- Pressure body of a normally closed diaphragm valve. Gas enters one end, rises through a soft seat and leaves from the ring around it. Heights are from the panel.
- Panel: four M5 screws from below, 25.4 mm circle, 45° to the flow, 5 mm of thread.
- Glands: 6.35 × 4.6 mm tube, butt welded 14.8 mm either side of the axis, 11.2 mm up. Their 17.5 mm nuts must slide back to 13.5 mm from the axis.
- PCTFE seat: 7.05 mm across, shoulder tapering to 6.4 mm, 2 mm high, crest at 29.75 mm.
- Two 20 mm diaphragms: rims at 29.5 mm, pinched by 9.6 kN.
- Bonnet: 20.15 mm flange; two 11.9 mm lugs, 25.2 mm overall, from 32.7 mm up take 10 N m.
- Bonnet nut: M27 × 1, from 22.4 mm; roof at 35.4 mm.
- Silane, dry chlorine, 17.2 bar; Ra 0.13 µm; helium leakage 1e-9 mbar l/s.
- 5,000 a year.

The body must carry ultra-pure gas and hold seat and diaphragms at matched heights. It is turned from 316L bar, since a casting could have pores under the polish, then milled 29.6 mm square, honed and electropolished.

- **Gas way:** a 4.1 mm hole rises on the axis. A second, 6.2 mm off centre, drains the ring trough. The 4.6 mm side bores end in balls.
- **Seat:** its 7 mm pocket has no inner wall, so it can be bored in the ledge's chucking. A 0.4 mm lip is staked over the shoulder.
- **Ledge:** it stands 0.15 mm above the trough's edge, which keeps that milled edge off the sheets.
- **Rim:** a 12 mm slot takes the lugs, each with 10,000 / (2 × 10.3) = 485 N. The rim ends 0.4 mm under the nut's roof, so the nut presses only the bonnet.
- **Ends:** a 3 mm deep conical recess surrounds each weld stub. Without it the nuts would stop at 14.8 mm.

CAD program (FreeCAD, mm):

```python
"""Body."""

import math

import FreeCAD as App
import Part
from FreeCAD import Vector

EDGE = 0.2
LEAD_IN = 0.5
DRILL_POINT = 140
THREAD_START = 0.7  # chamfer to below the root of a 1 mm pitch
BOSS_D = 27
BOSS_RELIEF_D = 25.4
BOSS_RELIEF = 2
BODY_D, BODY_FLATS, BODY_H, BODY_FACE_D, FOOT_BEVEL, BODY_BEVEL = 36, 29.6, 21.5, 31, 2.5, 1.7
PORT_Z, RECESS_D, RECESS_DEPTH, STUB_R = 11.2, 19.5, 3, 0.5
TUBE_D, TUBE_BORE = 6.35, 4.6  # 1/4 inch tube
BOSS_TOP, LEDGE_Z, POCKET_D = 32.5, 29.5, 20.2
RIM_TOP, RIM_BORE, KEY_W = 35, 22, 12  # a plain rim above the thread, slotted for the bonnet's lugs
LEDGE_BORE, LEDGE_RISE, LEDGE_R = 17.6, 0.15, 0.5  # the sealing ledge stands clear of the trough's milled edge
TROUGH_D, TROUGH_DEPTH, TROUGH_R = 17, 1.5, 0.5
ORIFICE, OUTLET_X = 4.1, 6.2
MOUNT_CIRCLE, MOUNT_THREAD, MOUNT_PITCH, MOUNT_TAPPED, MOUNT_DRILLED = 25.4, 5, 0.8, 6.5, 9  # four M5
SEAT_D = 7
SEAT_TOP_D = 6.4
SEAT_DEPTH = 1.6
SEAT_SHOULDER = 0.9
LIP = 0.4
LIP_Z = LEDGE_Z - LEDGE_RISE
SEAT_Z = LIP_Z - SEAT_DEPTH
RIM_D = BOSS_D - 2 * THREAD_START


def half_section(*corners):
    """The half section of a round feature about z, from corners (diameter, height)."""
    points = [Vector(d / 2, 0, z) for d, z in corners]
    return Part.Face(Part.makePolygon(points + points[:1]))


def rims(piece, *corners):
    """The round edges about z at the corners (diameter, height)."""
    return [edge for edge in piece.Edges if isinstance(edge.Curve, Part.Circle) for d, z in corners
            if abs(2 * edge.Curve.Radius - d) < 1e-3 and (edge.Curve.Center - Vector(0, 0, z)).Length < 1e-3]


def point_length(d):
    return d / 2 / math.tan(math.radians(DRILL_POINT / 2))


def drilling(d, depth):
    """A blind hole with its drill point, from the origin down."""
    section = half_section((0, 0), (d, 0), (d, -depth), (0, -depth - point_length(d)))
    return section.revolve(Vector(0, 0, 0), Vector(0, 0, 1), 360)


def ball_ended(d, depth):
    """A bore from the origin down to the centre of its ball end."""
    r = d / 2
    bottom = Vector(0, 0, -depth - r)
    wall_end = Vector(r, 0, -depth)
    middle = Vector(r * math.sqrt(0.5), 0, -depth - r * math.sqrt(0.5))
    wall = Part.makePolygon([bottom, Vector(0, 0, 0), Vector(r, 0, 0), wall_end])
    ball = Part.Arc(wall_end, middle, bottom).toShape()
    section = Part.Face(Part.Wire(wall.Edges + [ball]))
    return section.revolve(Vector(0, 0, 0), Vector(0, 0, 1), 360)


staked = True

lip_d = SEAT_D + 2 * LIP
lip_top_d = SEAT_TOP_D if staked else SEAT_D
lip_root, trough_z = SEAT_Z + SEAT_SHOULDER, LEDGE_Z - TROUGH_DEPTH
body = half_section(
    (0, 0), (BODY_FACE_D, 0), (BODY_D, FOOT_BEVEL), (BODY_D, BODY_H - BODY_BEVEL), (BODY_FACE_D, BODY_H),
    (BOSS_RELIEF_D, BODY_H), (BOSS_RELIEF_D, BODY_H + BOSS_RELIEF), (BOSS_D, BODY_H + BOSS_RELIEF),
    (BOSS_D, BOSS_TOP - THREAD_START), (RIM_D, BOSS_TOP), (RIM_D, RIM_TOP - EDGE), (RIM_D - 2 * EDGE, RIM_TOP),
    (RIM_BORE, RIM_TOP), (RIM_BORE, BOSS_TOP), (POCKET_D + 2 * LEAD_IN, BOSS_TOP), (POCKET_D, BOSS_TOP - LEAD_IN),
    (POCKET_D, LEDGE_Z), (LEDGE_BORE, LEDGE_Z), (TROUGH_D, LIP_Z),
    # Gas trough; the lip inside it is staked over the seat's shoulder
    (TROUGH_D, trough_z), (lip_d, trough_z), (lip_d, lip_root), (lip_top_d + 2 * LIP, LIP_Z),
    # The seat's pocket has no inner wall, so that it is bored in the ledge's chucking
    (lip_top_d, LIP_Z), (SEAT_D, lip_root), (SEAT_D, SEAT_Z), (0, SEAT_Z),
).revolve(Vector(0, 0, 0), Vector(0, 0, 1), 360)
body = body.makeFillet(LEDGE_R, rims(body, (LEDGE_BORE, LEDGE_Z)))
body = body.makeFillet(TROUGH_R, rims(body, (lip_d, trough_z), (TROUGH_D, trough_z)))
body = body.common(Part.makeBox(BODY_FLATS, BODY_FLATS, RIM_TOP, Vector(-BODY_FLATS / 2, -BODY_FLATS / 2, 0)))
key_slot = Part.makeBox(BODY_FLATS, KEY_W, RIM_TOP - BOSS_TOP, Vector(-BODY_FLATS / 2, -KEY_W / 2, BOSS_TOP))
body = body.cut(key_slot).removeSplitter()

# Each port: a recess round the weld stub, and its bore, whose ball end meets an upright hole
recess = half_section(
    (TUBE_D, 0), (RECESS_D, 0), (RECESS_D - 2 * RECESS_DEPTH, -RECESS_DEPTH), (TUBE_D, -RECESS_DEPTH),
).revolve(Vector(0, 0, 0), Vector(0, 0, 1), 360)
recess = recess.makeFillet(STUB_R, rims(recess, (TUBE_D, -RECESS_DEPTH)))
for side, x in ((-1, 0), (1, OUTLET_X)):
    port = App.Placement(Vector(side * BODY_FLATS / 2, 0, PORT_Z),
                         App.Rotation(Vector(0, 0, -1), Vector(0, side, 0), Vector(side, 0, 0)))
    bore = ball_ended(TUBE_BORE, BODY_FLATS / 2 - x)
    recess.Placement = port
    bore.Placement = port
    body = body.cut(recess)
    body = body.cut(bore)
    body = body.cut(Part.makeCylinder(ORIFICE / 2, LEDGE_Z - PORT_Z, Vector(x, 0, PORT_Z)))

for angle in (45, 135, 225, 315):
    spot = App.Rotation(Vector(0, 0, 1), angle).multVec(Vector(MOUNT_CIRCLE / 2, 0, 0))
    body = body.cut(Part.makeCylinder(MOUNT_THREAD / 2, MOUNT_TAPPED, spot))
    drilled = drilling(MOUNT_THREAD - MOUNT_PITCH, MOUNT_DRILLED)
    drilled.Placement = App.Placement(spot, App.Rotation(Vector(1, 0, 0), 180))
    body = body.cut(drilled)

result = body
Part.show(result)
```
